Air at up to 1.0 MPa must be kept from escaping along a sliding rod that is not round: 11.95 mm in diameter, 9.9 mm across two flats, with a tip that tapers to 9 mm. The seal sits in a groove 19 mm in bore and 3.5 mm long. On the pressure side it must be pushed past a 17.6 mm lip. On the other side a bronze bush backs it, with a half-round keyway for a 2.1 mm circle centred 8 mm from the axis, square to the flats. The cover round the bush has the other half, for a 2 mm circle on the same centre. Both halves are free for 2 mm of depth.

The rod runs at up to 500 mm/s, greased, at 5 to 60 °C. Drag must stay low, since the cylinder should start at 0.05 MPa. 20,000 a year.

I choose a U-cup, because air pressure spreads its lips; the free squeeze can stay small and the drag low. Nitrile suits grease and this temperature range, and it gives enough to be pushed past the groove's lip. It is compression moulded and parted at the lip tips.

The seal is 3.1 mm long, 0.4 mm shorter than its groove. The vee runs half that length, between lips 0.8 mm thick at their tips. The outer lip stands 0.5 mm proud of the groove all round. The inner lip follows the rod's section with 0.3 mm of squeeze, so its free opening is 9.3 mm across flats and the rod's 9 mm tip enters without catching it. The heel clears rod and groove by 0.05 mm.

A seal like this fails if it sits askew to the flats. A 1.9 mm peg on the heel, 1.5 mm long, enters the bush's keyway and lines them up.

The part in FreeCAD (millimetres):

```python
"""Two-flat rod seal. U-cup whose inner lip follows the two flats. Origin: middle of the heel; the lips open toward -Y."""

import math

import FreeCAD as App
import Part
from FreeCAD import Vector

EDGE = 0.3  # lead-in and broken edge
ROD = 12
ROD_D = ROD - 0.05  # ground
SPANNER = 10
ROD_AF = SPANNER - 0.1  # across the rod's flats
SEAL_PLAY = 0.4  # a seal is so much shorter than its groove
SEAL_HEEL_GAP = 0.05
FLAT_SQUEEZE_IN = 0.3
FLAT_SQUEEZE_OUT = 0.5
FLAT_SEAL_LIP = 0.8
SEAL_VEE_ROOT = 0.3
PEG_D = 1.9  # on the seal's heel; it enters the bush's keyway, which brings the flats of both in line
PEG_L = 1.5
FLAT_GROOVE_D = 19
FLAT_GROOVE_W = 3.5
GUIDE_SEAT_D = 16
KEY_SPOT = (0, GUIDE_SEAT_D / 2)  # over a flat, where the bush is thickest


def two_flat_section(d, across_flats, y):
    """The wire of a round with two flats, across the bore at y."""
    r, h = d / 2, across_flats / 2
    x = math.sqrt(r**2 - h**2)
    a, b, c, e = Vector(x, y, -h), Vector(x, y, h), Vector(-x, y, h), Vector(-x, y, -h)
    return Part.Wire([
        Part.Arc(a, Vector(r, y, 0), b).toShape(),
        Part.LineSegment(b, c).toShape(),
        Part.Arc(c, Vector(-r, y, 0), e).toShape(),
        Part.LineSegment(e, a).toShape(),
    ])


def two_flat_loft(rows):
    sections = [two_flat_section(ROD_D + 2 * off, ROD_AF + 2 * off, y) for y, off in rows]
    return Part.makeLoft(sections, True, True)


FLAT_SEAL_L = FLAT_GROOVE_W - SEAL_PLAY

outer, root = FLAT_GROOVE_D / 2, -FLAT_SEAL_L / 2

# Heel and outer lip
points = [(0, 0), (outer - SEAL_HEEL_GAP, 0), (outer - SEAL_HEEL_GAP, root), (outer + FLAT_SQUEEZE_OUT, -FLAT_SEAL_L),
          (outer + FLAT_SQUEEZE_OUT - FLAT_SEAL_LIP, -FLAT_SEAL_L), (outer - FLAT_SEAL_LIP - SEAL_VEE_ROOT, root), (0, root)]
profile = Part.makePolygon([Vector(x, y, 0) for x, y in points + points[:1]])
seal = Part.Face(profile).revolve(Vector(0, 0, 0), Vector(0, 1, 0), 360)

# Inner lip, then the hole for the rod: (y, distance from the rod's surface)
lip = [(root, FLAT_SEAL_LIP + SEAL_VEE_ROOT), (-FLAT_SEAL_L, FLAT_SEAL_LIP - FLAT_SQUEEZE_IN)]
passage = [(0, SEAL_HEEL_GAP), (root, SEAL_HEEL_GAP), (-FLAT_SEAL_L, -FLAT_SQUEEZE_IN)]
seal = seal.fuse(two_flat_loft(lip)).removeSplitter()
seal = seal.cut(two_flat_loft(passage))

# Clocking peg
peg = Part.makeCylinder(PEG_D / 2, PEG_L, Vector(KEY_SPOT[0], 0, KEY_SPOT[1]), Vector(0, 1, 0))
peg = peg.makeChamfer(EDGE, [e for e in peg.Edges if e.CenterOfMass.y > PEG_L - 0.01])

result = seal.fuse(peg).removeSplitter()
Part.show(result)
```
